In the docking arm's slip clutch a steel gear wheel is gripped between two friction linings. It has to turn on its shaft whenever the clutch slips, which happens rarely and for a few seconds at about 2.5 rpm.

The wheel is 6 mm wide and has a 28 mm bore. The shaft's hub is steel, 23.95 mm across. Please design the bearing between them. It must stay in the wheel, and it must never touch the linings, or they would lose their grip.

The teeth push the wheel sideways with up to 200 N. There is grease, in vacuum. Each of the two joints has one clutch, so two are needed a year.

Steel on steel could seize in vacuum after a long rest. A bush of phosphor bronze runs on the steel hub with a little grease, and needs less room than a rolling bearing would in a 2 mm gap.

At 200 N the pressure is 200 / (24 x 5.6) = 1.5 MPa, which is very little for slips of a few seconds.

The outside is 28.04 mm, a press fit in the wheel, so the bush turns with it and slides on the hub. The bore is turned to 24.00 mm, 0.05 over the hub. Pressing closes it by about 0.036 mm, as the thin bush takes up nearly all of the 0.04 mm interference, and would leave only 0.014 mm on the hub. So it is bored back to 24.00 mm in the wheel, and checked on the hub afterwards.

The length is 5.6 mm. The bush ends 0.2 mm inside each face of the wheel, and only the wheel touches the linings. Chamfers of 0.3 mm lead it into the bore. It is turned from bar.

The part in FreeCAD (millimetres):

```python
"""Clutch bush."""

import FreeCAD as App
import Part
from FreeCAD import Vector

PRESS = 0.02
CLUTCH_H = 9
CLUTCH_D = 24
CLUTCH_BUSH_D = 28
LINING_T = 1
WHEEL_W = 6


def tube(inner, outer, low, high, lead):
    """The section of a plain ring between two radii."""
    points = [
        (inner, low + lead),
        (inner, high - lead),
        (inner + lead, high),
        (outer - lead, high),
        (outer, high - lead),
        (outer, low + lead),
        (outer - lead, low),
        (inner + lead, low),
    ]
    corners = [Vector(r, 0, z) for r, z in points]
    return Part.Face(Part.makePolygon(corners + corners[:1]))


WHEEL_H = CLUTCH_H + LINING_T

bush = tube(CLUTCH_D / 2, CLUTCH_BUSH_D / 2 + PRESS, WHEEL_H + 0.2, WHEEL_H + WHEEL_W - 0.2, 0.3).revolve(
    Vector(0, 0, 0), Vector(0, 0, 1), 360
)

result = bush
Part.show(result)
```
